A motor-driven air capacitor needs 23 like rotor blades, set 3.5 mm apart by 12 mm spacers on an 8 mm shaft with a flat 3.2 mm from its axis. They turn between 24 stator blades, 1 mm thick, that fill one side of the shaft from 2 mm off the axis to 46 mm, except within 12 mm of the axis. Fully meshed, the capacitor must reach 1,200 pF; half a turn on, it must be nearly empty. It sees 316 V peak at 13.56 MHz. The nearest fixed posts stand 53 mm from the axis. At 40 machines a year that makes 920 blades.

Half a turn from full to empty calls for a half disc. With 1 mm sheet the air gaps are (3.5 − 2)/2 = 0.75 mm, ample for 316 V.

The radius sets the capacitance. At 45 mm each face overlaps the stator by about 2,820 mm², and 46 gaps give 8.85 × 10⁻¹² × 0.00282 × 46/0.00075 = 1,530 pF. At 40 mm it would be 1,180 pF, just short. The blade still clears the posts by 8 mm.

A half disc alone would leave the shaft's hole open on one side, so a hub of 16 mm diameter closes round it. The hole is D-shaped with 0.1 mm of play, and the shaft's flat lines up all 23 blades with no jig.

Aluminium sheet is light and conducts well. Laser cutting leaves it flat, and tumbling takes off the burrs that would narrow the gaps.

The part in CadQuery (millimetres):

```python
"""Rotor blade."""

import cadquery as cq

ROTOR_R = (45, 49)
BLADE_T = 1
SHAFT_D = 8
SHAFT_FLAT = 3.2


def rotor_blade(radius):
    eye = (
        cq.Workplane("XY")
        .circle(SHAFT_D / 2 + 0.1)
        .extrude(BLADE_T)
        .cut(
            cq.Workplane("XY", origin=(0, SHAFT_FLAT + 0.1, 0))
            .box(10, 5, BLADE_T, centered=(True, False, False))
        )
    )
    hub = cq.Workplane("XY").circle(8).extrude(BLADE_T)
    return (
        cq.Workplane("XY")
        .moveTo(0, -radius)
        .threePointArc((radius, 0), (0, radius))
        .close()
        .extrude(BLADE_T)
        .union(hub)
        .cut(eye)
    )


result = rotor_blade(ROTOR_R[0])
```
